The hose of a pool cleaner must turn without winding up. Your part is the journal at the foot of its rotating pipe. Zero lies 1.5 mm above the floor that carries the thrust washer; heights run up the pipe.

The pipe is ABS. Its foot stands at 3 mm, is 34 mm outside there, and grows by 0.6 mm on the radius by 52 mm; its bore is 30.4 mm. A fixed inner pipe, 28 mm outside, runs up through it and through your part; the chamber below breathes through the gap round it, which must stay open. The fixed bearing is PP, 40.1 mm at zero, widening 0.6° a side, and ends at 50.8 mm. Below lies an HDPE seat, hollowed to a ball of 30 mm radius whose centre is 25.6 mm up the axis. Suction presses the journal on it with about 41 N, and that contact has to seal. A fixed lid at 53 mm, with an eye of 36.5 mm, stops the journal when the hose pulls with 100 N.

Turning may take 0.3 N m at most. Gritty, chlorinated water. 60,000 a year.

Everything the hose does to the pipe passes through this sleeve, so it must become one with the pipe. ABS allows that: it is solvent-cemented over the tapered foot with a lap of 49 mm.

The outside starts at 39.6 mm and follows the bearing's taper, with 0.28 mm of play a side for grit. The wall is about 2.7 mm. A floor, 3 mm thick at the bore and 2.1 mm under the pipe's outer edge, stops the pipe and carries the ball face, radius 30 mm, which matches the seat. The ball's centre lies at the middle of the journal, so the seat stays shut when the pipe cocks within its play. The seat's slope turns the 41 N into 51 N on the ball, which at a friction of 0.2 cost about 0.18 N m.

The sleeve is 52.3 mm long. That leaves 0.7 mm under the lid and puts its top 1.5 mm outside the bearing. The injection mould parts and gates there, so the scar rubs on nothing. The top laps the lid by about 1.7 mm all round and takes the 100 N.

The model, in CadQuery:

```python
"""Swivel bush. The swivel's journal, cemented over the outer pipe's foot. Its ball runs on the thrust washer; the collar bears on its top when the hose pulls."""

import math
import cadquery as cq

CORE_DRAFT = 0.6
WALL, LEAD_IN = 2.5, 0.5
CEMENT_GAP = 0.05
NOSE_S = 8
MOUTH_FLANGE_H = 6
DIAPHRAGM_S = NOSE_S - MOUTH_FLANGE_H
DIAPHRAGM_L = 150
INNER_GRIP = 16
STOP_PLAY = 0.5
INNER_S = DIAPHRAGM_S + DIAPHRAGM_L - INNER_GRIP
LOCATOR_S = INNER_S + INNER_GRIP + WALL + STOP_PLAY
WASHER_T = 1.5
BALL_R = 30
WASHER_S = LOCATOR_S + 2 * WALL
SWIVEL_S = WASHER_S + WASHER_T
BUSH_R = 19.8
BUSH_FLOOR = 3
END_PLAY = 0.7
COLLAR_TOP_T = 2.5
PIPE_BORE_R = 15.2  # leaves 110 mm2 round the inner pipe, through which the chamber breathes
COLLAR_S1 = 217
BUSH_L = COLLAR_S1 - COLLAR_TOP_T - END_PLAY - SWIVEL_S
BALL_Z = math.sqrt(BALL_R**2 - (PIPE_BORE_R + LEAD_IN) ** 2)  # its centre, over the bush's foot
PIPE_S, PIPE_R0, PIPE_R1 = SWIVEL_S + BUSH_FLOOR, 17, 18.6
HEAD_S0 = 294


def slope(length, angle=CORE_DRAFT):
    return length * math.tan(math.radians(angle))


def pipe_radius(station):
    return PIPE_R0 + (PIPE_R1 - PIPE_R0) * (station - PIPE_S) / (HEAD_S0 - PIPE_S)


def ball_height(radius):
    return BALL_Z - math.sqrt(BALL_R**2 - radius**2)


ball_top, mouth = ball_height(BUSH_R), pipe_radius(SWIVEL_S + BUSH_L) + CEMENT_GAP
top = BUSH_R + slope(BUSH_L - ball_top)
ball_mid_r = (PIPE_BORE_R + LEAD_IN + BUSH_R) / 2

bush = (
    cq.Workplane("XZ")
    .moveTo(PIPE_BORE_R + LEAD_IN, 0)
    .threePointArc((ball_mid_r, ball_height(ball_mid_r)), (BUSH_R, ball_top))
    .lineTo(top, BUSH_L - 0.3)
    .lineTo(top - 0.3, BUSH_L)
    .lineTo(mouth + 0.3, BUSH_L)
    .lineTo(mouth, BUSH_L - 0.3)
    .lineTo(PIPE_R0 + CEMENT_GAP, BUSH_FLOOR)
    .lineTo(PIPE_BORE_R + 0.05, BUSH_FLOOR)
    .lineTo(PIPE_BORE_R, 0)
    .close()
    .revolve(360, (0, 0, 0), (0, 1, 0))
)

result = bush
```
